- Lengthens one diagonal actuator of a truss, so that it spans from its case to a joint on the rib below.
- Upper neighbour: an adapter with an M5 stud 12 mm long. Lower neighbour: a rod end with an M5 stud 9 mm long. Their shoulders must be 48 mm apart.
- Force along it: 200 N in use and 600 N at its peak, push or pull.
- Both joints are tightened by hand tools on the bench.
- Two are made a year, for a dry laboratory.

Both neighbours bring male threads, so this is a 48 mm bar with a tapped hole in each end. For two pieces a year I cut it from 8 mm round 6061-T6 and leave the outside as drawn.

Each thread is 1 mm deeper than its stud, 13 mm for the adapter and 10 mm for the rod end, so that the shoulders seat before the studs bottom. Both holes are drilled 15 mm deep, which leaves the middle solid.

To tighten it, I mill two flats 7 mm across and 6 mm long at the adapter's end. That is the weakest section: the M5 thread runs beneath them with 1 mm of wall, and 28 mm² is left. The 600 N peak gives 21 MPa there, far below the alloy's yield of about 275 MPa. The ends have 0.3 mm chamfers.

The model, in CadQuery:

```python
"""Medium extension, drawn upside down: the adapter's end is at z = 0, the rod end's at the top."""

import cadquery as cq

PITCH = {2: 0.4, 3: 0.5, 4: 0.7, 5: 0.8, 6: 1, 8: 1.25, 10: 1}  # coarse threads, except M10, which is fine
BRASS_STUD = 9
STUD_L = 12
EXTENSION_D, EXTENSION_THREAD, EXTENSION_DRILL = 8, (STUD_L + 1, BRASS_STUD + 1), 15  # threads for the adapter and for the rod end
EXTENSION_FLATS, EXTENSION_FLATS_L = 7, 6  # for a spanner
EXTENSION_L = {"short": 24, "medium": 48, "long": 62}


def tapped(d, thread, depth, lead=0.3, pitch=None):
    """A blind tapped hole that runs down from z = 0, with its lead-in."""
    core = round(d - (pitch or PITCH[d]), 1) / 2
    return (
        cq.Workplane("XZ")
        .polyline([(0, 0), (d / 2 + lead, 0), (d / 2, -lead), (d / 2, -thread), (core, -thread), (core, -depth), (0, -depth - 0.6 * core)])
        .close()
        .revolve(360, (0, 0, 0), (0, 1, 0))
    )


def flats(across, length):
    """What two spanner flats take off a round piece: on both sides in y, upward from z = 0."""
    return (
        cq.Workplane("XY")
        .pushPoints([(0, side * across) for side in (-1, 1)])
        .rect(2 * across, across)
        .extrude(length)
    )


size = "medium"

length = EXTENSION_L[size]
adapter_thread, rod_end_thread = EXTENSION_THREAD
result = (
    cq.Workplane("XY")
    .circle(EXTENSION_D / 2)
    .extrude(length)
    .edges("%CIRCLE")
    .chamfer(0.3)
    .cut(tapped(5, adapter_thread, EXTENSION_DRILL).rotate((0, 0, 0), (1, 0, 0), 180))
    .cut(tapped(5, rod_end_thread, EXTENSION_DRILL).translate((0, 0, length)))
    .cut(flats(EXTENSION_FLATS, EXTENSION_FLATS_L))
)
```
